- Shell of a twin-tube damper. It holds reservoir oil at up to 2 bar, carries the coil spring and keeps the damper shut for life.
- Heights are from the centre of the lower eye.
- Bottom: stands on a steel cup's flat rim at 33.5 mm, 40.2 outside and 34.1 inside; the joint must be oil-tight.
- Spring seat: a loose ring, bore 38.7, its lower edge rounded to 5.2 mm radius, underside at 173.5. It comes on from the top and pushes down with 1,960 N. The spring above it is 49 inside.
- Contents, all entering from the top: a cylinder 26.9 across with a 30 mm foot; on it a guide, 35.95 across, from 239.7 to 254.7, with an O-ring at about 251; then a cap, 35.7 across, its top at 256.95. They push up with 2,400 N.
- A rubber stop with a 23 mm nose lands on the cap.
- Wet, salty underbody; 30,000 a year.

The tube has to let a seat pass and then hold it, and close over its contents without ever being reopened. I use S235 stock tube, 38.1 × 1.5: it welds well and leaves 0.3 mm a side in the seat's bore.

A bead rolled outward, 1.7 mm proud, carries the seat. Its upper flank lies at 35° to the axis and meets the seat's rounded edge. Rolled outward, it leaves the bore free for the cylinder.

The mouth is bored to 36 from 237.7 up. That step lies 2 mm below the guide, so the guide stands on the cylinder and the closure clamps both. The 1.05 mm wall left there is rolled in over the cap to a 30 mm opening, which clears the stop's nose. Pull in this wall is 2,400 N / 122 mm² = 20 MPa. The rim's resistance to unrolling is to be tested.

The tube is sawn, bored, welded and painted; the rim is rolled last.

The part in CadQuery (millimetres):

```python
"""Outer tube. As closed, with z = 0 at the centre of the body eye."""

from math import radians, tan
import cadquery as cq

RING_D = 34.925
TUBE_D, TUBE_WALL = 38.1, 1.5  # 1 1/2 inch tube
BODY_END_X = 258
BEAD_H, BEAD_RAMP, BEAD_FLANK = 1.8, 9, 35  # the rolled bead that carries the body seat
MOUTH_D, RIM_HOLE_D = 36, 30  # seat of the guide, and the rim rolled in over the cap
CUP_H = 16
SPRING_X = 176.5
SEAT_T = 3.04
SEAT_BEND = 2.2
SEAT_HOLE_D = TUBE_D + 0.6
GUIDE_T = 15
CAP_T = 2.28
CUP_X = RING_D / 2
TUBE_X = CUP_X + CUP_H
RIM_T = (TUBE_D - MOUTH_D) / 2
CAP_X = BODY_END_X - RIM_T - CAP_T
GUIDE_X = CAP_X - GUIDE_T  # underside of its flange
MOUTH_X = GUIDE_X - 2  # the guide never reaches this step, so the rim clamps the inner tube
SEAT_RADIUS = SEAT_T + SEAT_BEND

r, inside = TUBE_D / 2, TUBE_D / 2 - TUBE_WALL
flank = radians(BEAD_FLANK)  # it touches the bend of the body seat
root = SPRING_X + SEAT_BEND - SEAT_RADIUS * tan(flank / 2) + (SEAT_HOLE_D / 2 - r) / tan(flank)
crest = root - BEAD_H / tan(flank)
bead = [(0, crest - BEAD_RAMP), (BEAD_H, crest), (0, root)]

bead_corners = cq.selectors.BoxSelector((0, crest - BEAD_RAMP - 1, -1), (TUBE_D, root + 1, 1))
rim_corner = cq.selectors.NearestToPointSelector((r, BODY_END_X, 0))
profile = (
    cq.Sketch()
    .polygon([
        (inside, TUBE_X), (r, TUBE_X), *[(r + h, z) for h, z in bead],
        (r, BODY_END_X), (RIM_HOLE_D / 2, BODY_END_X), (RIM_HOLE_D / 2, BODY_END_X - RIM_T),
        (MOUTH_D / 2, BODY_END_X - RIM_T), (MOUTH_D / 2, MOUTH_X), (inside, MOUTH_X),
        *[(inside + h, z) for h, z in reversed(bead)], (inside, TUBE_X),
    ])
    .vertices(bead_corners + rim_corner)
    .fillet(TUBE_WALL)
)
tube = cq.Workplane("XZ").placeSketch(profile).revolve(360, (0, 0, 0), (0, 1, 0))

result = tube
```
